- A printer's two lifting screws are tied together by a toothed belt. This part carries two idlers that take up its slack.
- Datum: a point on the slot in the rear face of the printer's top bar. The bar is 40 high, and its slot takes M5 nuts.
- The screws stand 31 behind that face, one 68 to the near side and the other 572 to the far side. Each has a pulley of 20 teeth, 2 mm pitch.
- The belt is endless, 1,330 long and 6 wide. Its middle lies 17.5 below the slot.
- Each idler is 12.2 across its running face and 16 over its flanges, on an M5 axle, and needs a seat 10 below the belt's middle.
- The near screw's bearing bracket begins 51 to the near side.
- If one motor stalls, the belt carries 45 N.
- The belt must go on by hand.
- 1,000 a year.

The shortest loop round the pulleys is 2 x 640 + 40 = 1,320, so there are 10 mm to lose. I push the rear run outward with one idler inside the belt. A second, 36 further along and on the belt's back, leads it in again, so the long run stays nearly straight.

The first idler's axle slides in a slot from 35 to 56 behind the bar, which suits belts of 1,321 to 1,337. Slid in, it leaves 9 mm of slack for slipping the belt over a flange. The other has a plain hole at 40.

The bracket is 2 mm DC01, cut and bent once: a leg 54 wide with two M5 holes 32 apart, and an arm under the idlers. The slotted idler sees about 45 N, 11 above the sheet's middle. Counting only its own half of the arm, 21.8 of width remains beside the slot, so the stress is 45 x 11/14.5 = 34 MPa.

The part in CadQuery (millimetres):

```python
"""Tensioner bracket."""

import math
import cadquery as cq

SIDES = (-1, 1)
CLEAR = {2: 2.2, 3: 3.4, 4: 4.5, 5: 5.5, 8: 9}
SHEET = 2
BAR = 40
BASE_TOP = 90
PORTAL_X, UPRIGHT_L = 272, 640
PORTAL_REAR = PORTAL_X - BAR / 2
TOP_Z = BASE_TOP + UPRIGHT_L + BAR / 2
PULLEY_OUT = 12
AXLE_HOLE = 5.2
SYNC_Z = 732.5
TENSIONER_W = 54
TENSIONER_HOLES = 32
IDLER_GAP = 36
TENSIONER_SLOT = (196, 217)
BACK_IDLER_X = 212


def bend(x, z, length, t):
    """The bend between a leg of sheet toward -x and one toward +z, from their outer corner."""
    cx, cz, diagonal = x - 2 * t, z + 2 * t, math.sqrt(0.5)
    return (
        cq.Workplane("XZ", origin=(cx, 0, cz))
        .moveTo(0, -2 * t)
        .threePointArc((2 * t * diagonal, -2 * t * diagonal), (2 * t, 0))
        .lineTo(t, 0)
        .threePointArc((t * diagonal, -t * diagonal), (0, -t))
        .close()
        .extrude(length / 2, both=True)
    )


def make_tensioner_bracket():
    """From the top bar's rear slot. One idler runs inside the belt and is drawn back along the slot in the arm; the other, on the belt's back, leads it in again."""
    back, under, half = 2 * SHEET, SYNC_Z - PULLEY_OUT - TOP_Z, TENSIONER_W / 2
    far, near, fixed = (x - PORTAL_REAR for x in (*TENSIONER_SLOT, BACK_IDLER_X))
    plate = (
        cq.Workplane("YZ")
        .polyline([(half, under + back), (half, 10), (-half, 10), (-half, under + back)])
        .close()
        .extrude(-SHEET)
        .edges("|X and >Z")
        .fillet(4)
        .faces(">X")
        .workplane(origin=(0, 0, 0))
        .pushPoints([(s * TENSIONER_HOLES / 2, 0) for s in SIDES])
        .hole(CLEAR[5])
    )
    arm = (
        cq.Workplane("XY", origin=(0, 0, under))
        .polyline([
            (-back, -half),
            (-back, half),
            (fixed - 8, half),
            (fixed - 8, 0),
            (far - 8, -IDLER_GAP / 4),
            (far - 8, -half),
        ])
        .close()
        .extrude(SHEET)
        .edges("|Z")
        .edges("not >X")
        .fillet(8)
        .faces(">Z")
        .workplane(origin=(0, 0, 0))
        .pushPoints([((near + far) / 2, -IDLER_GAP / 2)])
        .slot2D(near - far + AXLE_HOLE, AXLE_HOLE)
        .cutThruAll()
        .pushPoints([(fixed, IDLER_GAP / 2)])
        .hole(AXLE_HOLE)
    )
    return plate.union(bend(0, under, TENSIONER_W, SHEET)).union(arm)


result = make_tensioner_bracket()
```
